Two tubes, 40 mm wide, 80 mm high and 3 mm thick, slide a side deck out of a work platform. Their centrelines lie 1,960 mm apart, and their outer ends have to be joined by the member that forms the deck's outer edge. Five floor joists, 30 mm wide, butt against its inner face at 0, 430 and 860 mm from the middle. People stand right at this edge: allow 2 kN anywhere along it. The outermost face must not stand beyond the deck's 2,000 mm length, and trees brush past it. The welded deck is galvanised, and the tubes' inner ends stay open. Fifty are wanted each year.

With 2 kN at midspan over 1,960 mm the moment is 0.98 kN·m. The slide tubes' own section, 40 × 80 × 3 mm on edge, answers with 13.1 cm³, so 75 MPa, and sags 2.9 mm. I keep to that section in S355, because equal tubes can meet in a mitre.

Both ends are sawn at 45°. The outer face is then 2,000 mm long, the inner one 1,920, and no open tube end faces the trees to catch twigs. The mitre also joins the insides of the three tubes, so zinc and air run out through the slide tubes, and the beam needs no drain holes.

The 80 mm inner face gives the joists a tall seat to be welded to. Nothing is drilled.

The model, in OpenSCAD:

```openscad
// Edge beam.

$fn = 96;

WING_TUBE = [40, 80, 3];
WING_L = 2000;
SLIDE_Y = (WING_L - WING_TUBE[0]) / 2;
MITRE = 45;
eps = 1;


module oblong(w, h, r) {
    offset(r = r) square([w - 2 * r, h - 2 * r], center = true);
}

// Cold-formed hollow section, EN 10219.
module hollow(w, h, wall) {
    difference() {
        oblong(w, h, 2 * wall);
        oblong(w - 2 * wall, h - 2 * wall, wall);
    }
}

// Side view of the beam between its two mitred ends, long side at -x.
module mitred(w, h) {
    x = w / 2 + eps;
    dz = x * tan(MITRE);
    rotate([90, 0, 0])
        linear_extrude(h + 2 * eps, center = true)
            polygon([
                [-x, -SLIDE_Y - dz],
                [x, -SLIDE_Y + dz],
                [x, SLIDE_Y - dz],
                [-x, SLIDE_Y + dz]
            ]);
}


intersection() {
    linear_extrude(WING_L + 10, center = true)
        hollow(WING_TUBE[0], WING_TUBE[1], WING_TUBE[2]);
    mitred(WING_TUBE[0], WING_TUBE[1]);
}
```
